Two leaf chains end side by side inside a drilling rig's mast, and something has to hold them there. Each chain ends in a bought anchor bolt with an M30 shank, 50 mm long, under a flat shoulder. The bolts are 78 mm apart.

The datum is midway between the bolts, in the plane of their shoulders. Two 20 mm steel cheeks flank the chains, with inner faces 260 mm apart and front edges 38 mm in front of the bolts' axes. A sheave turns 114 mm behind the shoulders, and another run of chain passes 209 mm to the rear.

Together the chains pull up to 200 kN, straight away from the shoulders and thousands of times a year. The part must come out when a chain is replaced. Each mast has one at either end, so 24 a year.

This is a short beam between two cheeks, loaded by two 100 kN pulls. I saw it from 100 mm square S355 bar, 259 mm long, so only holes remain to be made. At 260 mm it would have no play between the cheeks and would jam. So it is 1 mm shorter, and shims fill the 0.5 mm at each end at assembly. It ends 14 mm short of the sheave.

Each bolt is 91 mm from a cheek, which gives 9.1 kNm. Less a 30 mm hole, the section has 117,000 mm³ and sees 78 MPa. The M30 threads are 58 mm deep and take the whole shank.

Bolts alone would work loose under a changing load across them. So each end has two reamed seats for 25 mm dowels, and four dowels share 200 kN at 102 MPa of shear. Two M16 threads beside them clamp the cheek. With bolts and dowels out, the shims slide out and the block comes free.

The part in CadQuery (millimetres):

```python
"""Anchor block.

The origin is midway between the bolts' axes at half the block's height, 50 mm behind the plane of their shoulders.
x points to the rear, y from cheek to cheek, and z the way the chains pull.
"""

import cadquery as cq

SIDES = (-1, 1)
SEAT = 0.03
PITCH = {3: 0.5, 6: 1, 8: 1.25, 10: 1.5, 12: 1.75, 16: 2, 20: 2.5, 24: 1.5, 30: 3.5}  # by diameter; that of 24 is a fine thread
MAST = 300
MAST_X = 650
MAST_FACE = MAST_X - MAST / 2
MAST_CHEEK_T = 20
CHAIN_Y = 39
BLOCK_PITCH_R = 112
ANCHOR_X = MAST_X - BLOCK_PITCH_R
ANCHOR_BLOCK_H = 100
ANCHOR_PLAY = 0.5  # at each end, filled by shims at assembly
ANCHOR_DOWELS, ANCHOR_DOWEL, ANCHOR_BOLTS = [(0, -22), (0, 22)], (25, 50), [(36, -22), (36, 22)]  # the dowels take the chains' pull
ANCHOR_D = 30
ANCHOR_SHANK = 50


def holes(body, face, points, d, depth):
    return body.copyWorkplane(face).pushPoints(points).hole(d, depth)


def tapped(body, face, points, d, depth):
    """Blind threads, drilled three pitches deeper."""
    body = holes(body, face, points, d, depth)
    return holes(body, face, points, round(d - PITCH[d], 1), depth + 3 * PITCH[d])


half = MAST / 2 - MAST_CHEEK_T - ANCHOR_PLAY
p = cq.Workplane("XY", origin=(MAST_FACE - ANCHOR_X, 0, 0)).box(
    ANCHOR_BLOCK_H, 2 * half, ANCHOR_BLOCK_H, centered=(False, True, True)
)

top = cq.Workplane("XY", origin=(0, 0, ANCHOR_BLOCK_H / 2))
p = tapped(p, top, [(0, s * CHAIN_Y) for s in SIDES], ANCHOR_D, ANCHOR_SHANK + 8)

for s in SIDES:
    # z points out of the block and y up, so x runs forward on one end and to the rear on the other
    end = cq.Workplane(cq.Plane(origin=(0, s * half, 0), xDir=(-s, 0, 0), normal=(0, s, 0)))
    p = tapped(p, end, [(-s * x, z) for x, z in ANCHOR_BOLTS], 16, 30)
    p = holes(p, end, [(-s * x, z) for x, z in ANCHOR_DOWELS], ANCHOR_DOWEL[0] - SEAT, ANCHOR_DOWEL[1] - MAST_CHEEK_T + 4)

result = p
```
